On the back of a robot's turret, a proximity switch sits in an open recess. Design the hood that covers it. Datum is the switch's axis, on the flat seat round the recess; "rear" points away from the robot.

- The recess reaches 42 mm to the rear, 16 forward and 24 to each side. The switch stays below the seat, where its lead leaves forward through the recess's wall.
- The seat reaches 62 mm to the rear, with 18 mm corners, and 49 to each side. It is machined to 24 mm forward; a wall rises at 28.
- M5 threads, 13 deep, lie 16 mm to the rear and 36 to each side.
- Leave 50 mm of height over the recess for a spare turn of the 4.5 mm lead, so the switch can be lifted out.

Spatter, dust and the odd elbow or spanner hit it. 300 a year.

Spatter rules out a thin plastic cap, and a deep drawn cover would need a tool that 300 pieces a year hardly repay. A sand casting in A356 takes knocks and needs only a simple pattern, with the open side down.

The hood is 86 × 100 mm at the seat and 68 mm high, with 5 mm walls. Its rear corners have the seat's 18 mm radius. Inside, 63 mm of height is free, more than the lead's 50. Its front ends 23 mm ahead of the switch, on the machined seat and 5 mm short of the wall.

The two screw pillars merge with the side walls and leave 54 mm between them for the lead. Counterbores run down from the top to 20 mm above the seat, so short screws serve and their heads are out of the way. The outer walls lean by 1°, the inner ones by 1.5° and the pillars by 0.5° to leave the sand; so slight a lean needs a smooth pattern, drawn by machine. Only the joint face and the holes are machined.

CAD program (OpenSCAD, mm):

```openscad
// Switch hood. The switch's axis is at x = -200, y = 0, the seat at z = 0; the rear is toward -x.

$fn = 96;
eps = 0.01;

STOCK = 3;  // on the machined faces of castings
DRAFT = 1.5;
CLEAR_5 = 5.5;

HOOD_SCREWS = [[-216, -36], [-216, 36]];
HOOD_H = 68;
HOOD_WALL = 5;
HOOD_SEAT = 20;
HOOD_MID = -220;
HOOD = [[-263, -50, 18], [-177, -50, 3], [-177, 50, 3], [-263, 50, 18]];  // x, y, corner radius

// A round post that narrows upward, its top edge rounded by the radius f.
module rounded_post(r, h, taper, f, steps = 16) {
    centre = r - (h - f) * tan(taper) - f / cos(taper);
    rotate_extrude()
        polygon([
            [0, 0],
            [r, 0],
            for (i = [0 : steps])
                let (a = taper + (90 - taper) * i / steps)
                [centre + f * cos(a), h - f + f * sin(a)],
            [0, h]
        ]);
}

// A drafted block on the given corners, with a rounded top edge.
module drafted_block(corners, h, taper, f) {
    hull()
        for (c = corners)
            translate([c[0] - sign(c[0] - HOOD_MID) * c[2], c[1] - sign(c[1]) * c[2], -STOCK])
                rounded_post(c[2], h, taper, f);
}

module hood_outside() {
    drafted_block(HOOD, HOOD_H + STOCK, 1, 1.5);
}

// Screw boss, narrowing downward from inside the roof and merging into the side wall.
module screw_boss(x, y) {
    r = 4;
    h = HOOD_H - 2 + STOCK;
    hull()
        for (px = [x - 9 + r, x + 9 - r], py = [y - sign(y) * (9 - r), y + sign(y) * (12 - r)])
            translate([px, py, -STOCK])
                cylinder(r1 = r - h * tan(0.5), r2 = r, h = h);
}

module hood_cavity() {
    inside = [for (c = HOOD) [
        c[0] - sign(c[0] - HOOD_MID) * HOOD_WALL,
        c[1] - sign(c[1]) * HOOD_WALL,
        max(c[2] - HOOD_WALL, 5)
    ]];
    difference() {
        drafted_block(inside, HOOD_H + STOCK - HOOD_WALL, DRAFT, 3);
        for (p = HOOD_SCREWS)
            screw_boss(p[0], p[1]);
    }
}

difference() {
    hood_outside();
    hood_cavity();

    // joint face
    translate([-268, -55, -STOCK - 1])
        cube([96, 110, STOCK + 1]);

    for (p = HOOD_SCREWS) translate(p) {
        // screw holes
        translate([0, 0, -eps])
            cylinder(d = CLEAR_5, h = HOOD_SEAT + 2 * eps);
        // counterbores
        translate([0, 0, HOOD_SEAT])
            cylinder(d = 10, h = HOOD_H - HOOD_SEAT + 0.5);
    }
}
```
